- Holds a rubber-cushioned coolant hose down on its bracket.
- Datum: the hose's axis, z up, y across.
- The rubber is 18 mm wide. Where the band runs, it is an arch of 13.24 mm radius above the axis, with straight sides below it.
- Two M4 standoffs at y = -19.5 and 19.5 end at z = -7.42. The band must seat on them metal to metal, under M4 screws with 9 mm washers.
- At proof pressure the hose may push sideways with up to 550 N.
- Indoors, some condensation.
- 4,000 needed a year.

The rubber spreads the load, so the metal over it can be a narrow strip: 304, 0.76 mm thick and 5 mm wide. If one side took the whole 550 N in plain tension, its 3.8 mm² would see 145 MPa, below yield. Bending where the sides meet the feet comes on top, and needs a test.

The strip follows the rubber: a half circle of 13.24 mm inside radius, two straight sides, and two feet turned outwards with 1 mm inside bends. Each foot widens to a 10 mm eye, so the 9 mm washer is fully backed, and lies flat on its standoff.

The 4.5 mm holes keep more than 2 mm from the bends, so forming does not pull them oval. Their slack of 0.25 mm a side takes up the spread of the formed feet. The blank is laser-cut flat, then formed over a mandrel.

The model, in FreeCAD:

```python
"""Saddle band."""

import math

import FreeCAD as App
import Part
from FreeCAD import Vector

CUSHION_R = 14
CUSHION_W = 18
BAND_T, BAND_W, BAND_BEND, EYE_D, SCREW_HOLE = 0.76, 5, 1, 10, 4.5
SADDLE_FLOOR = 12
SADDLE_SCREW = 19.5
EAR_END = 25.5
BRACKET_T = 3.42
STANDOFF_L = 8
EAR_TOP = STANDOFF_L - BRACKET_T + BAND_T - SADDLE_FLOOR
SADDLE_EYES = [(0, -SADDLE_SCREW), (0, SADDLE_SCREW)]


def saddle_block(inset, blend):
    """An arch with two ears, inset from the cushion's outside."""
    r, top = CUSHION_R - inset, EAR_TOP - inset
    mid = blend * (1 - math.sqrt(0.5))

    def p(y, z):
        return Vector(-CUSHION_W / 2, y, z)

    edges = [
        Part.LineSegment(p(EAR_END, -SADDLE_FLOOR), p(EAR_END, top)),
        Part.LineSegment(p(EAR_END, top), p(r + blend, top)),
        Part.Arc(p(r + blend, top), p(r + mid, top + mid), p(r, top + blend)),
        Part.LineSegment(p(r, top + blend), p(r, 0)),
        Part.Arc(p(r, 0), p(0, r), p(-r, 0)),
        Part.LineSegment(p(-r, 0), p(-r, top + blend)),
        Part.Arc(p(-r, top + blend), p(-r - mid, top + mid), p(-r - blend, top)),
        Part.LineSegment(p(-r - blend, top), p(-EAR_END, top)),
        Part.LineSegment(p(-EAR_END, top), p(-EAR_END, -SADDLE_FLOOR)),
        Part.LineSegment(p(-EAR_END, -SADDLE_FLOOR), p(EAR_END, -SADDLE_FLOOR)),
    ]
    wire = Part.Wire([e.toShape() for e in edges])
    return Part.Face(wire).extrude(Vector(CUSHION_W, 0, 0))


def pillars(points, d):
    """Upright cylinders of diameter d at the points."""
    return [
        Part.makeCylinder(d / 2, 4 * CUSHION_R, Vector(x, y, -2 * CUSHION_R))
        for x, y in points
    ]


def band_room(eyes):
    """The room of a strip with round eyes."""
    length = 2 * eyes[-1][1] + SCREW_HOLE
    strip = Part.makeBox(
        BAND_W,
        length,
        4 * CUSHION_R,
        Vector(-BAND_W / 2, -length / 2, -2 * CUSHION_R),
    )
    return strip.multiFuse(pillars(eyes, EYE_D)).removeSplitter()


block = saddle_block(0, BAND_BEND)
eyes = SADDLE_EYES
core = saddle_block(BAND_T, BAND_BEND + BAND_T)

result = block.cut(core).common(band_room(eyes))
for screw_hole in pillars(eyes, SCREW_HOLE):
    result = result.cut(screw_hole)
result = result.removeSplitter()

Part.show(result)
```
